This plate carries a microplate reader's stage and optical head above the mains bay. Positions in mm from the instrument's middle: x right, y back.
- Posts: M5 at (-168, -182), (178, -221), (±178, 251).
- Two 12 mm wide stage rails at x = ±110, y = -203 to 102, M3 every 25 mm, reaching 6.5 mm in. The left one lies against two 3 mm pins at x = -117.5, y = -175.5 and 74.5.
- Head columns: M6 at (±130, 140).
- Size 17 motors hang below at (-60, 140) and (0, 140). The first one's belt is tightened at an M3 idler screw at (-60, -185).
- A 24 mm light collector is pressed in at (-23, -120).
- A sealed frame at (0, 216), with a 172 x 78 opening, carries the main board, whose underside faces the bay. Six M3 screws hold both, at x = 0 and ±90, y = 173 and 259.
- Stage stops: M3 at x = -99 and -83, y = -210 and 124. Cable trough: M3 at (-185, -215) and (-185, -95).
- Earth: M4 from below at (-115, 215), which bonds the plate to the mains earth.
- Transport: an M4 x 50 screw at (143, 50) locks the stage from above; seated, it reaches 7 mm into the plate.
- Room: x = ±202, where the housing's rear ledges slide past at assembly, but 198.5 on the right in front of y = -28; y = -244 to 273. Foam under the edge closes the gap to the housing.
- A 35 ml spill anywhere under the microplate's travel must stay there. It passes over x = -143 to 189, y = -194 to -38, and leaves at the front over x = ±64.
- The space above is dark for measuring.
- 200 a year.

Rails and columns need one flat face, and tooling plate is bought flat. I use 10 mm: the rails' M3 screws get their 6.5 mm of thread, and 7 mm remain under the sumps. The outline and holes are cut first, then the sumps are milled.

The rails stand on the plate like dams, so one sump wouldn't do. There are three, 3 mm deep: outside the left rail, between the rails and outside the right one. The smallest holds (48 x 274 + 32 x 30) x 3 mm = 42 ml, more than the spill; where a splash runs is to be tested. The rails keep uncut lands. So does the light collector, in a 34 mm island that keeps liquid from its hole.

Plain rectangles behind the front left post and the idler would start at y = -170 and -175, 24 and 19 mm short of the microplate's travel, and a spill in front of them could run down the idler's hole or off the edge. So the left sump passes the post and runs on to y = -200 from x = -156 to -124. The middle one runs to y = -200 over its whole width and, beside the stage stop, on to y = -235 from x = -76 to 98, with a 16 mm island round the idler's hole. The 7 mm rim left in front lies under the floor of the door frame, so no spill falls on it.

A 172 x 78 mm window matches the board's frame. The right edge steps in to x = 197 at the front, 1.5 mm clear of the housing. The idler's hole is 5.5 mm for an M3 screw, which can shift to tighten the belt.

The transport screw's thread is blind, against light and liquid, and only 5 mm deep: 7 mm of thread, with the tap's run-out and the drill's point, would take 10.1 mm and break through. The bare screw would reach 7 mm in, so its head would stop 2 mm above the stage. I ask the stage's designer for a 3 mm spacer under its head. The screw then reaches 4 mm in, and still clamps if it is 0.5 mm too long.

Black powder coat cuts reflections; the seats are masked.

CAD program (FreeCAD, mm):

```python
"""Deck. Each of three sumps under the plate's travel holds more than a full plate."""

import FreeCAD as App
import Part
from FreeCAD import Vector


def grid(x, y, dx, dy):
    return sorted({(x + i * dx / 2, y + j * dy / 2) for i in (-1, 1) for j in (-1, 1)})


HATCH_Y = -95
LINING_X = 198.5
LINING_R = 67
DECK_LOW = 170
DECK_TOP = 180
DECK_HALF = 201
POSTS = [(-168, -182), (178, -221), *grid(0, 251, 356, 0)]  # each over a foot; the front left one stands clear of the cable trough
DECK_EARTH = (-115, 215)
SUMP_BACK, SUMP_DEPTH, LOCK = 104, 3, (143, 50)
SUMPS = [  # corners; the left one passes the front left post, the middle one the front stage stop
    [(-172, -170), (-156, -170), (-156, -200), (-124, -200), (-124, SUMP_BACK), (-172, SUMP_BACK)],
    [(-98, -200), (-76, -200), (-76, -235), (98, -235), (98, SUMP_BACK), (-98, SUMP_BACK)],
    [(122, -205), (190, -205), (190, LOCK[1] - 10), (122, LOCK[1] - 10)],
]
RAIL_PITCH = 25
Y_RAILS = grid(0, -50.5, 220, 0)
Y_RAIL_L = 305
Y_RANGE = (-210, 49)
RAIL_PINS, RAIL_PIN_SEAT = grid(Y_RAILS[0][0] - 7.5, Y_RAILS[0][1], 0, 250), 2.98
BEAM_FRONT = 5
BEAM_BACK = 70
STOP_X = -91
STOP_T = 10
BELT_SPAN = 325
Y_MOTOR = (-60, 140)
Y_IDLER = (Y_MOTOR[0], Y_MOTOR[1] - BELT_SPAN)
CABLE_X = -185
TROUGH_BOLTS = grid(CABLE_X, -155, 0, 120)
COLUMNS, LIFT = [(-130, 140), (130, 140)], (0, 140)
BEAM_Y = -120
EMIT_X = -23
COLLECTOR_D = 24
BOARD_L = 190
BOARD_W = 96
BOARD_LAP = 9
BOARD_BOLTS = [(x, y) for x in (-90, 0, 90) for y in (-43, 43)]
MAIN_BOARD = (0, 216)
PITCH = {3: 0.5, 4: 0.7, 5: 0.8, 6: 0.75, 8: 1.25, 12: 1}  # fine pitch for M6 and M12; only M4's is used here
CLEAR = {3: 3.4, 4: 4.5, 5: 5.5, 6: 6.6, 8: 8.4}


def rounded_box(x, y, z, dx, dy, dz, r):
    """A box from its low corner, with its upright edges rounded."""
    box = Part.makeBox(dx, dy, dz, Vector(x, y, z))
    return box.makeFillet(r, [e for e in box.Edges if e.BoundBox.ZLength > dz / 2])


def rounded_prism(corners, z, height, r):
    """A block that stands on an outline, with its upright edges rounded."""
    outline = Part.makePolygon([Vector(x, y, z) for x, y in corners + corners[:1]])
    block = Part.Face(outline).extrude(Vector(0, 0, height))
    return block.makeFillet(r, [e for e in block.Edges if e.BoundBox.ZLength > height / 2])


def rods(places, d, length):
    """Cylinders that run down from the deck's top at each place."""
    return [Part.makeCylinder(d / 2, length, Vector(x, y, DECK_TOP - length)) for x, y in places]


def drilled(places, d, depth):
    """Blind holes that end in the drill's point."""
    points = [Part.makeCone(0, d / 2, 0.3 * d, Vector(x, y, DECK_TOP - depth - 0.3 * d)) for x, y in places]
    return rods(places, d, depth) + points


def tapped(places, d, depth):
    """Blind threads, drilled three pitches deeper."""
    return rods(places, d, depth) + drilled(places, round(d - PITCH[d], 1), depth + 3 * PITCH[d])


def rail_holes(length):
    count = (length - 10) // RAIL_PITCH + 1
    return [(0, (k - (count - 1) / 2) * RAIL_PITCH) for k in range(count)]


def spread(places, points):
    """The same points on each of several places."""
    return [(x + dx, y + dy) for x, y in places for dx, dy in points]


Y_STOPS = [(STOP_X, BEAM_FRONT + Y_RANGE[0] - STOP_T / 2), (STOP_X, BEAM_BACK + Y_RANGE[1] + STOP_T / 2)]
STOP_BOLTS = grid(0, 0, 16, 0)


def make_deck_blank():
    t = DECK_TOP - DECK_LOW
    deck = rounded_box(-DECK_HALF, 14 - 512 / 2, DECK_LOW, 2 * DECK_HALF, 512, t, 8)
    deck = deck.cut(rounded_box(LINING_X - 1.5, HATCH_Y + LINING_R + 2 - 300, DECK_LOW, 20, 300, t, 2))
    # the main board shuts this window, on its kerb
    window_l, window_w = BOARD_L - 2 * BOARD_LAP, BOARD_W - 2 * BOARD_LAP
    deck = deck.cut(rounded_box(MAIN_BOARD[0] - window_l / 2, MAIN_BOARD[1] - window_w / 2, DECK_LOW, window_l, window_w, t, 4))

    holes = rods(RAIL_PINS, RAIL_PIN_SEAT, t) + tapped([LOCK], 4, 5)  # the transport screw needs a 3 mm spacer under its head
    holes += rods([Y_IDLER], CLEAR[5], t)  # the idler's screw shifts in it to tighten the belt
    holes += rods(POSTS, CLEAR[5], t) + rods(COLUMNS, CLEAR[6], t)
    holes += rods([(EMIT_X, BEAM_Y)], COLLECTOR_D, t) + rods([DECK_EARTH], 4, t)
    holes += rods([Y_MOTOR, LIFT], 22.2, t) + rods(grid(*Y_MOTOR, 31, 31) + grid(*LIFT, 31, 31), CLEAR[3], t)
    holes += rods(spread(Y_RAILS, rail_holes(Y_RAIL_L)) + spread(Y_STOPS, STOP_BOLTS) + spread([MAIN_BOARD], BOARD_BOLTS) + TROUGH_BOLTS, 3, t)
    return deck.cut(holes)


deck = make_deck_blank()
# islands round the holes of the light collector and the idler
islands = rods([(EMIT_X, BEAM_Y)], COLLECTOR_D + 2 * 5, SUMP_DEPTH) + rods([Y_IDLER], 16, SUMP_DEPTH)
for corners in SUMPS:
    sump = rounded_prism(corners, DECK_TOP - SUMP_DEPTH, SUMP_DEPTH, 7)
    deck = deck.cut(sump.cut(islands))

result = deck.removeSplitter()
Part.show(result)
```
